The controller of our outdoor welding cart has a flat front panel, 221 mm wide and 224 mm high, screwed to a plastic housing. Rain must not get in between them.

The housing offers a flat frame round an opening 186 mm wide and 188 mm high, on the same centre as the panel. Eight M4 screws hold the panel. From that centre, six lie 104 mm above and below, at 0 and 90 mm to either side; the other two lie 102 mm left and right at mid-height. The finished gap between frame and panel is 2 mm. The panel comes off for service and has to seal again afterwards. The screws pull on threaded inserts in plastic, so the seal must close with little force. Twelve carts a year.

Low closing force and repeated opening call for a soft, flat seal. I use closed-cell EPDM foam: it yields easily, and water can't soak through its cells.

It is 3 mm thick and is squeezed to the 2 mm gap, a third of its thickness. That leaves some reserve for a slightly bent panel.

The outside is 220 × 220 mm, so the edge stays just behind the panel's. The inside follows the opening, 186 × 188 mm. This leaves a band 16 to 17 mm wide. The 4.2 mm screw holes keep at least 3.9 mm of foam to the outer edge and 6.9 mm to the inner one, so the ring is unbroken on both sides of every screw.

One closed ring has no joints that could leak. It is laser-cut from sheet, which needs no cutting die for a dozen pieces.

The part in FreeCAD (millimetres):

```python
"""Panel gasket."""

import FreeCAD as App
import Part
from FreeCAD import Vector

PANEL_W = 222
PANEL_H = 228
LIP_H = 20
LIP_W = 18
GASKET_T = 3
PANEL_SCREWS = [(x, s * (PANEL_H - LIP_H) / 2) for x in (-90, 0, 90) for s in (1, -1)] + [(s * (PANEL_W - LIP_W) / 2, 0) for s in (1, -1)]


def holes(d, points):
    """Round holes through the gasket."""
    return [Part.makeCylinder(d / 2, GASKET_T, Vector(x, y, 0)) for x, y in points]


def rounded_plate(w, h, r):
    """Plate centred on the origin, with rounded corners."""
    plate = Part.makeBox(w, h, GASKET_T, Vector(-w / 2, -h / 2, 0))
    corners = [e for e in plate.Edges if e.BoundBox.ZLength > GASKET_T / 2]
    return plate.makeFillet(r, corners)


gasket = rounded_plate(PANEL_W - 2, PANEL_H - 8, 3)
gasket = gasket.cut(rounded_plate(PANEL_W - 2 * LIP_W, PANEL_H - 2 * LIP_H, 3))
gasket = gasket.cut(holes(4.2, PANEL_SCREWS))

result = gasket
Part.show(result)
```
